This wheel drives one track of a 120 kg robot. It sits on the overhanging end of a 25 mm shaft with an 8 × 7 × 32 mm key, between a collar on the hull's side and a cap that an M10 screw pulls against its outer face. Collar and cap must be 38 mm apart.

The track is a duplex ISO 606 12B chain: 19.05 mm pitch, 12.07 mm rollers, rows 19.46 mm apart, 11.68 mm between inner plates, plates 16.13 mm high. Speed and ground clearance call for 24 teeth.

Rated torque is 35 N m and the peak 70 N m, both ways, at up to 65 rpm. Water and grit get everywhere and the chain is seldom oiled, so the teeth must resist wear. Weight matters, since the robot is near its limit. Fifty are needed a year.

At 24 teeth the wheel is 154 mm across its tips, and solid steel would be heavy. I use 7075 aluminium, turned, with milled teeth, and hard anodised against grit.

The key decides whether aluminium will do. At the peak, 70 N m on a 14 mm radius is 5 kN. Spread over 24 mm of straight key, 3 mm high in the hub, that is 69 MPa, which 7075 takes easily. The hub is 54 mm across and keeps 11 mm of metal over the keyway.

From the hull's side the wheel is milled hollow between hub and rim, 32 mm deep. A 6 mm web remains at the outer face, with five 14 mm holes. The hollow alone saves about 0.74 kg a wheel. The rim is 5 mm thick under the teeth, and at 126 mm across it stays clear of the chain's plates.

CAD program (CadQuery, mm):

```python
"""Drive sprocket."""

import math
import cadquery as cq

PITCH = 19.05
ROLLER = 12.07
ROW_Y = 9.73
PLATE_H = 16.13
BIG_TEETH = 24
TOOTH_W = 10.8
WHEEL_W = 38
WEB_HOLES, WEB_CIRCLE, WEB_HOLE, WEB_T, WEB_FROM, WEB_TO = 5, 94, 14, 6, 54, 116
SHAFT_D = 25
LEAD_IN = 0.5


def polar(r, angle, about=(0, 0)):
    return (about[0] + r * math.cos(math.radians(angle)), about[1] + r * math.sin(math.radians(angle)))


def pitch_radius(teeth):
    return PITCH / 2 / math.sin(math.pi / teeth)


def tip_radius(teeth):
    return round(pitch_radius(teeth) + 4, 1)


def tooth_gap(teeth):
    """One gap toward +x as ISO 606 draws it: the tip, flank and seat points of its upper half, and the seat's floor."""
    seat, flank, p = 0.51 * ROLLER, 0.12 * ROLLER * (teeth + 2), pitch_radius(teeth)
    half = 70 - 45 / teeth
    end, centre = polar(seat, 180 - half, (p, 0)), polar(seat + flank, 180 - half, (p, 0))
    far, r = math.hypot(*centre), tip_radius(teeth) + 0.3
    tip = polar(r, math.degrees(math.atan2(centre[1], centre[0]) - math.acos((far**2 + r**2 - flank**2) / (2 * far * r))))
    middle = sum(math.degrees(math.atan2(q[1] - centre[1], q[0] - centre[0])) for q in (end, tip)) / 2
    return tip, polar(flank, middle, centre), end, (p - seat, 0)


def sprocket_blank(teeth, bore):
    """Two rows of teeth on a hub; bore: the half section of the hole, from the outer face inward."""
    tip, hub = tip_radius(teeth), math.floor(pitch_radius(teeth) * math.cos(math.pi / teeth) - PLATE_H / 2 - 1)
    rim = [(hub - 1, -WHEEL_W / 2), (hub, 1 - WHEEL_W / 2)]
    for row in (-ROW_Y, ROW_Y):
        near, far = row - TOOTH_W / 2, row + TOOTH_W / 2
        rim += [(hub, near), (tip - 7, near), (tip, near + 1.8), (tip, far - 1.8), (tip - 7, far), (hub, far)]
    rim += [(hub, WHEEL_W / 2 - 1), (hub - 1, WHEEL_W / 2)]
    return cq.Workplane("XZ").polyline(rim + bore).close().revolve(360, (0, 0), (0, 1))


def sprocket(teeth, bore):
    tip, flank, end, floor = tooth_gap(teeth)
    low = lambda q: (q[0], -q[1])
    bottom = cq.Workplane("XY", origin=(0, 0, -WHEEL_W / 2))

    gap = (
        bottom.moveTo(*tip)
        .threePointArc(flank, end)
        .threePointArc(floor, low(end))
        .threePointArc(low(flank), low(tip))
        .lineTo(tip[0] + 2, -tip[1])
        .lineTo(tip[0] + 2, tip[1])
        .close()
        .extrude(WHEEL_W)
        .val()
    )
    gaps = cq.Workplane("XY").polarArray(0, 0, 360, teeth).eachpoint(lambda loc: gap.moved(loc))

    # hollowed from the hull's side
    hollow = bottom.circle(WEB_TO / 2).circle(WEB_FROM / 2).extrude(WHEEL_W - WEB_T)

    web_holes = (
        cq.Workplane("XY", origin=(0, 0, WHEEL_W / 2 - WEB_T))
        .polarArray(WEB_CIRCLE / 2, 36, 360, WEB_HOLES)
        .circle(WEB_HOLE / 2)
        .extrude(WEB_T)
    )

    # a keyway toward +x through the hub
    keyway = bottom.box(SHAFT_D / 2 + 3.3, 8, WHEEL_W, centered=(False, True, False))

    return sprocket_blank(teeth, bore).cut(gaps).cut(hollow).cut(web_holes).cut(keyway)


r, face = SHAFT_D / 2, WHEEL_W / 2

result = sprocket(BIG_TEETH, [(r + LEAD_IN, face), (r, face - LEAD_IN), (r, LEAD_IN - face), (r + LEAD_IN, -face)])
```
